The customer's vacuum line is clamped to this connector on top of a pump.

- Line side: KF25 to ISO 2861, rim 40 mm in diameter and 3 mm thick, back face 15°, recess 26.2 × 2.5 mm, room for a standard clamp.
- Pump side: G3/4 thread, 15 mm deep, in an aluminium body. The port has a sunk seat, 33 mm in diameter and 1.9 mm deep, with a 27 × 2.5 mm O-ring.
- A loose strainer cup, 24 mm in diameter, stands in the port with its rim 12.2 mm below the body's face. The connector must keep it from rising.
- Gas path: at least 20 mm bore, high vacuum, solvent and water vapour. No paint or plating.
- Can be unscrewed with an ordinary spanner to wash the strainer.
- Height above the body: 30 mm at most.
- 3,000 a year.

Bare metal in vapour points to stainless steel, and a round part with a thread and a sealing rim is lathe work. I turn it from 304 bar, mill two flats and passivate it.

The thread end is 12 mm long. It stops 0.2 mm above the strainer's rim, so it holds the cup in place without crushing it. A 3 mm relief under the collar lets the thread run out, and the collar then seats flat on the body. It is 40 mm in diameter, covers the 33 mm seat and presses the O-ring from 2.5 to 1.9 mm.

The 20 mm bore leaves 1.8 mm of wall at the relief. The collar is 7 mm high with flats 36 mm apart for the spanner. Between collar and rim a 28 mm neck stays free for about 10 mm, where the clamp closes. The total height is 22 mm.

The model, in build123d:

```python
"""Inlet flange."""

from math import radians, tan
from build123d import *

G34 = 26.44
PORT_L = 12
KF_D, KF_RIM, KF_RECESS, KF_DEPTH, KF_NECK, KF_ANGLE = 40, 3, 26.2, 2.5, 28, 15  # KF25, ISO 2861
INLET_H = 22
INLET_COLLAR = 7
PORT_BORE = 20
PORT_FLATS = 36
UP = (Align.CENTER, Align.CENTER, Align.MIN)


def flange_profile(height, collar):
    """Radius and height round the outside of a KF25 to G3/4 adaptor; its collar seats at 0."""
    r, rim, back = G34 / 2, height - KF_RIM, (KF_D - KF_NECK) / 2 * tan(radians(KF_ANGLE))
    return [(r - 1.4, -PORT_L), (r, 1.4 - PORT_L), (r, -3), (r - 1.4, -3), (r - 1.4, 0), (KF_D / 2, 0), (KF_D / 2, collar),
            (KF_NECK / 2, collar), (KF_NECK / 2, rim - back), (KF_D / 2, rim), (KF_D / 2, height)]


height = INLET_H
collar = INLET_COLLAR

with BuildPart() as part:
    with BuildSketch(Plane.XZ):
        Polygon((0, -PORT_L), *flange_profile(height, collar), (0, height), align=None)
    revolve()
    with Locations((0, 0, height)):
        CounterBoreHole(PORT_BORE / 2, KF_RECESS / 2, KF_DEPTH)
    with GridLocations(0, PORT_FLATS + 10, 1, 2):
        Box(KF_D, 10, collar, align=UP, mode=Mode.SUBTRACT)

result = part.part
```
